- The motor shaft of a sealed robot joint: joins magnet ring, brake and reducer input.
- Datum: the shaft's brake end, z = 0.
- Brake hub: 7 mm bore with a flat, z = 2 to 11, glued.
- Spacer ring, 8.8 outside, z = 11 to 14.05: fills the gap from the brake hub to the next bearing's inner ring.
- Ball bearing 7 × 14 × 5, z = 14.05 to 19.05: clamped in the housing, takes thrust both ways.
- Magnet ring: 36 bore, z = 24 to 42, glued.
- Reducer's wave generator: 8 mm bore, z = 46.5 to 57.6, with a set screw at 48.8.
- From 76.5 to 82 it passes a bore of 8.6.
- Ball bearing 7 × 11 × 3, z = 83 to 86: pressed in its seat, so it must slide on the shaft.
- A 3 mm rod runs through the centre from end to end, at another speed.
- Torque: 2.2 N m peak from the motor, 0.8 from the brake. Speed: 800 rpm.
- Dry, greased. 20 a year.

All seats share one axis, so the shaft is turned, 86 long, from 7075-T6, which is light and strong enough to keep the rotor quick. A 4 mm bore clears the rod.

The first journal is 7.004, a press fit, with a shoulder of 8.6 that backs the bearing's inner ring against thrust toward the brake end; against thrust the other way, the glued brake hub bears on that ring through the spacer. The second is 6.99, so the shaft floats there and heat can't load the bearings against each other.

A hub of 35.97 carries the magnet ring against a small rim. Six 9 mm holes lighten it.

The reducer's seat is 7.98 and starts at a 12 mm shoulder. It is the thinnest section that carries the motor's torque: 2.2 N m gives about 24 MPa, a little more at its flat. Two flats, 0.5 deep, serve the set screw and the brake's hub.

The model, in CadQuery:

```python
"""Large rotor shaft. Its brake end lies at z = -100 here; add 100 for the brief's z."""

import cadquery as cq

FLAT = 0.5  # depth of both flats
GROW = 5  # this is the larger of two sizes of shaft: its hub is that much larger in radius
ROLLER_Z = -18
OUTPUT_END = ROLLER_Z + 1
BALL_IN = 3.5
BALL_W = 5
PILOT_W = 3
JOURNAL = BALL_IN + 0.004 / 2
PILOT_JOURNAL = BALL_IN - 0.01 / 2
BALL_PROUD = 0.05
PILOT_FLOAT = 0.5
DISC_GAP = 2
CUP_Z = -21
CUP_L = 21.4
SPLINE_Z = CUP_Z - CUP_L
WAVE_L = 11.1
WAVE_BORE = 4
HUB_HOLES = {0: (9.3, 5), GROW: (12, 9)}  # six holes lighten the hub; for each size of shaft, their circle's radius and their diameter
STATOR_Z = -74
STACK = 14
ROTOR_BORE = 13
WALL_Z = -81
WALL_BACK = -87
SHAFT_END = -100
SHAFT_BORE = 4


def wider(points, grow):
    return [(r + grow, z) for r, z in points]


BALL_Z = WALL_Z + BALL_PROUD - BALL_W
SHAFT_TIP = OUTPUT_END + PILOT_W
WAVE_END, ROTOR_Z = SPLINE_Z - WAVE_L, STATOR_Z - 2
SHAFT_FLATS = [(BALL_IN - FLAT, SHAFT_END, WALL_BACK - DISC_GAP + 0.3), (WAVE_BORE - FLAT, WAVE_END + 0.3, WAVE_END + 6.3)]  # for the brake's hub and the set screw


def shaft_section(grow):
    tail = [(BALL_IN - 0.3, SHAFT_END), (JOURNAL, SHAFT_END + 0.3), (JOURNAL, BALL_Z + BALL_W), (BALL_IN + 0.8, BALL_Z + BALL_W), (BALL_IN + 0.8, ROTOR_Z - 1.5)]
    hub = [(ROTOR_BORE + 1, ROTOR_Z - 1.5), (ROTOR_BORE + 1, ROTOR_Z), (ROTOR_BORE - 0.015, ROTOR_Z), (ROTOR_BORE - 0.015, ROTOR_Z + STACK - 0.5), (ROTOR_BORE - 0.5, ROTOR_Z + STACK)]
    nose = [(6, ROTOR_Z + STACK), (6, WAVE_END), (WAVE_BORE - 0.01, WAVE_END), (WAVE_BORE - 0.01, OUTPUT_END - PILOT_FLOAT), (PILOT_JOURNAL, OUTPUT_END - PILOT_FLOAT), (PILOT_JOURNAL, SHAFT_TIP - 0.3), (BALL_IN - 0.3, SHAFT_TIP)]
    bore = [(SHAFT_BORE / 2, SHAFT_TIP), (SHAFT_BORE / 2, SHAFT_END)]
    return tail + wider(hub, grow) + nose + bore


shaft = cq.Workplane("XZ").polyline(shaft_section(GROW)).close().revolve(360, (0, 0), (0, 1))

for x, z0, z1 in SHAFT_FLATS:
    shaft = shaft.cut(cq.Workplane("XY", origin=(x, 0, z0)).box(2, 10, z1 - z0, centered=(False, True, False)))

hole_circle, hole_d = HUB_HOLES[GROW]
holes = (
    cq.Workplane("XY", origin=(0, 0, ROTOR_Z - 1.5))
    .polarArray(hole_circle, 0, 360, 6)
    .circle(hole_d / 2)
    .extrude(STACK + 1.5)
)

result = shaft.cut(holes)
```
